Carries two swinging plate carriers in a centrifuge at 4,500 rpm. Heights are from its underside.
- Drive cone: 36 mm across at height 0, narrowing upward at 20 degrees a side. A 5 mm cross pin, 40 mm long, passes through it at height 10.5. An M10 stud ends at 40; a nut with a 28 mm disc spring presses down from above.
- Carriers: 143 mm long, hung between pins on two parallel axes, 77 mm either side of the spin axis, at height 14.
- Four hardened pins with 14 mm shanks, 18.3 mm long, each pulled outward with 11.5 kN.
- Swinging loads come within 24.8 mm of the spin axis.
- Bowl: 308 mm across.
- Lifted off by hand, wiped with ethanol, 25,000 runs. 600 a year.

The two carriers pull in opposite directions, so the shortest path is a straight rail from pin to pin on each side. Two rails and a crossbar make an H, 183 x 180 x 28 mm. I mill it from 7075-T6, light to lift and strong, and anodise it.

The rails stand 146 mm apart, 1.5 mm clear of the carrier at each end, and are 18.5 mm wide. The pull gives 22 MPa in tension and, being 12 mm off the rail's middle, about 88 in bending. Rails and pins are flung outward too, which bends each rail the same way and adds about 40 beside the bar: 150 MPa in all, against a yield near 500. The pin bores peak higher, so overspeed and life tests must confirm them. Corners of 14 mm radius ease the stress where rail meets bar.

The bar is 28 mm wide, less than the cone, so it swells to a hub 47 mm long. That ends 23.5 mm from the axis, just short of the swinging loads.

The cross pin's slot, 5.2 mm wide and 14 deep, runs along the bar, where there is metal. The other way only 5.5 mm of hub is left.

CAD program (CadQuery, mm):

```python
"""Rotor yoke."""

from math import radians, tan
import cadquery as cq

CONE_D = 36
TAPER = 20
DRIVE_PIN_D = 5
YOKE_Z = 202
YOKE_T = 28
YOKE_TOP = YOKE_Z + YOKE_T
YOKE_L, BAR_W, HUB_W = 180, 28, 31
YOKE_W, YOKE_GAP, HUB_L = 183, 146, 47  # the rails leave room for the carriers between them
PIVOT_R, PIVOT_Z, PIN_SHANK = 77, YOKE_Z + YOKE_T / 2, 14


def cone_radius(z):
    return CONE_D / 2 - (z - YOKE_Z) * tan(radians(TAPER))


def yoke_body():
    """One quarter of the H, mirrored into the others."""
    quarter = [(YOKE_W / 2, YOKE_L / 2), (YOKE_GAP / 2, YOKE_L / 2), (YOKE_GAP / 2, BAR_W / 2, 14), (HUB_W / 2 + 3, BAR_W / 2, 10), (HUB_W / 2, HUB_L / 2, 2)]
    half = [(x, y) for x, y, *r in quarter] + [(-x, y) for x, y, *r in quarter[::-1]]
    body = cq.Workplane("XY").polyline(half + [(-x, -y) for x, y in half]).close().extrude(YOKE_T)
    for x, y, *radius in quarter:
        if radius:
            body = (
                body.edges("|Z")
                .filter(lambda e: abs(abs(e.Center().x) - x) < 0.01 and abs(abs(e.Center().y) - y) < 0.01)
                .fillet(radius[0])
            )
    return body


DRIVE_SLOT = (48, DRIVE_PIN_D + 0.2, 14)  # long, wide, deep

cone = (
    cq.Workplane("XZ")
    .polyline([(0, 0), (cone_radius(YOKE_Z), 0), (cone_radius(YOKE_TOP), YOKE_T), (0, YOKE_T)])
    .close()
    .revolve(360, (0, 0), (0, 1))
)
drive_slot = cq.Workplane("XY").slot2D(*DRIVE_SLOT[:2]).extrude(DRIVE_SLOT[2])
pivots = (
    cq.Workplane("YZ")
    .workplane(offset=-YOKE_W / 2)
    .pushPoints([(y, PIVOT_Z - YOKE_Z) for y in (-PIVOT_R, PIVOT_R)])
    .circle(PIN_SHANK / 2)
    .extrude(YOKE_W)
)

result = yoke_body().cut(cone).cut(drive_slot).cut(pivots)
```
